Under the deck of an iron's base, a sprung bolt clicks a swinging arch into place, and this part guides the bolt. All sizes are from the arch's axis. The deck's underside is 6 mm below, and a tank roof no closer than 22 mm below. The arch's 4 mm rod needs support from underneath near the middle, through a deck opening 18.6 mm wide that ends about 6 mm behind the axis. A plate covers that opening, with its underside 2.3 mm above the axis.

The bolt is 12.8 mm wide, 9 mm high and 32 mm long, centred 10.7 mm below. At rest its front must stop 6.9 mm behind the axis; it slides back 5.6 mm. Its spring, 6 mm across, starts 8.5 mm behind that front, is 34 mm long at rest and pushes with 16 to 25 N. A latch 12.8 mm wide hangs from the rod and swings with it; its 7 mm arm points back and down and reaches 17 mm. Fixing points above the deck lie 14 mm behind, 15 mm to each side. Quantity: 300,000 a year.

This is a trough that has to stay straight under a steady spring, so I mould it in PA6-GF30, parted at its flange, with one core for the inside.

The trough is 13.2 mm wide, which gives the bolt 0.2 mm on each side, and its floor lies 0.2 mm under the bolt. The end wall stands at 6.9 + 8.5 + 34 = 49.4 mm and takes the spring. At the front, two 4 mm high lugs stop the bolt's cheeks. They leave 8 mm between them for the latch's arm, and the floor is open there so that the latch can swing through.

Two cheeks rise through the deck's opening and carry the rod in round-bottomed grooves about 4.3 mm wide, open at the top, so the rod drops in. The outside is 17.6 mm wide and ends 17.4 mm below the axis, clear of the tank. A 1.5 mm flange has two 3.3 mm holes for screws into the points above.

CAD program (FreeCAD, mm):

```python
"""Lock frame."""

import math

import FreeCAD as App
import Part
from FreeCAD import Vector

SIDES = (1, -1)
WALL = 2.2
BIG, SMALL = 3.5, 2.9  # tapping screws
CLEAR = {BIG: 3.9, SMALL: 3.3, 3: 3.4, 4: 4.5}
DECK_TOP = -13
ARCH_AT = (71.5, 0, -9.2)
ARCH_UP = 45.5
LATCH_R, LATCH_DROP, NOSE_R, LOCK_HALF, RIDGE_Z, BOLT_Z, BOLT_H = 15, 20, 2, 6.4, -11.5, -10.7, 9  # from the arch's axis
BOLT_BORE = 8.5
LOCK_SPRING = (6, 0.8, 34)
FRAME_T = 1.5
LATCH_ARM, LATCH_SWEEP = 3.5, (5, 16.5)  # half width of the arm; how far body and arm reach toward the bolt
LOCK_SCREWS = [(85.5, 15), (85.5, -15)]


def slope(degrees):
    return math.tan(math.radians(degrees))


def block(x, y, z):
    return Part.makeBox(x[1] - x[0], y[1] - y[0], z[1] - z[0], Vector(x[0], y[0], z[0]))


def rectangle(x, length, width, z):
    a, b = length / 2, width / 2
    corners = [(x - a, -b), (x + a, -b), (x + a, b), (x - a, b), (x - a, -b)]
    return Part.makePolygon([Vector(px, py, z) for px, py in corners])


def drafted(x, length, width, start, height, draft):
    """A block centred on x that narrows by its draft from the start height on."""
    lean = 2 * abs(height) * slope(draft)
    return Part.makeLoft(
        [rectangle(x, length, width, start), rectangle(x, length - lean, width - lean, start + height)],
        True,
        True,
    )


def profile(points, y):
    """A face in the XZ plane at the given y."""
    return Part.Face(Part.makePolygon([Vector(px, y, pz) for px, pz in points + points[:1]]))


def latch_nose(angle):
    turn = math.radians(LATCH_DROP + angle)
    return LATCH_R * math.cos(turn), -LATCH_R * math.sin(turn)


nose_x, nose_z = latch_nose(ARCH_UP)
BOLT_X = nose_x + NOSE_R * math.sqrt(2) + nose_z - RIDGE_Z + 0.02
SPRING_SEAT = BOLT_X + BOLT_BORE + LOCK_SPRING[2]

x, _, z = ARCH_AT
top, floor, inner = DECK_TOP - WALL - z, BOLT_Z - BOLT_H / 2 - 0.2, LOCK_HALF + 0.2

frame = drafted(SPRING_SEAT / 2 - 1.5, SPRING_SEAT + 7.4, 2 * (inner + WALL), top, floor - 2 - top, 1)
plate_x = LOCK_SCREWS[0][0] - x
plate = block((plate_x - 7, plate_x + 7), (-20.5, 20.5), (top - FRAME_T, top))
plate = plate.makeFillet(3, [e for e in plate.Edges if e.BoundBox.ZLength > FRAME_T / 2])
bearings = drafted(0, 10.4, 2 * (inner + WALL), top, 1.9 - top, 1)
frame = frame.fuse(plate).fuse(bearings).removeSplitter()

frame = frame.cut(drafted(SPRING_SEAT / 2 - 5, SPRING_SEAT + 10, 2 * inner, floor, 20, -0.5))
for end, half in ((LATCH_SWEEP[0], inner), (11, LATCH_ARM + 0.5)):
    frame = frame.cut(block((-10, end), (-half, half), (floor - 3, floor + 0.5)))

lug = [(LATCH_SWEEP[0], floor), (BOLT_X, floor), (BOLT_X, floor + 2.5), (BOLT_X - 1, floor + 4), (LATCH_SWEEP[0] + 0.05, floor + 4)]
for s in SIDES:  # the bolt's cheeks rest on these lugs
    cheek_rest = profile(lug, s * (LATCH_ARM + 0.5)).extrude(Vector(0, s * (inner + 1 - LATCH_ARM - 0.5), 0))
    frame = frame.fuse(cheek_rest).removeSplitter()

groove = profile([(-2.3, 5), (-2.15, -2.15), (2.15, -2.15), (2.3, 5)], -100).extrude(Vector(0, 200, 0))
groove = groove.makeFillet(2, [e for e in groove.Edges if e.BoundBox.YLength > 100 and e.BoundBox.ZMax < -2])
frame = frame.cut(groove)
for sx, sy in LOCK_SCREWS:
    frame = frame.cut(Part.makeCylinder(CLEAR[SMALL] / 2, FRAME_T, Vector(sx - x, sy, top - FRAME_T)))

result = frame.removeSplitter()
Part.show(result)
```
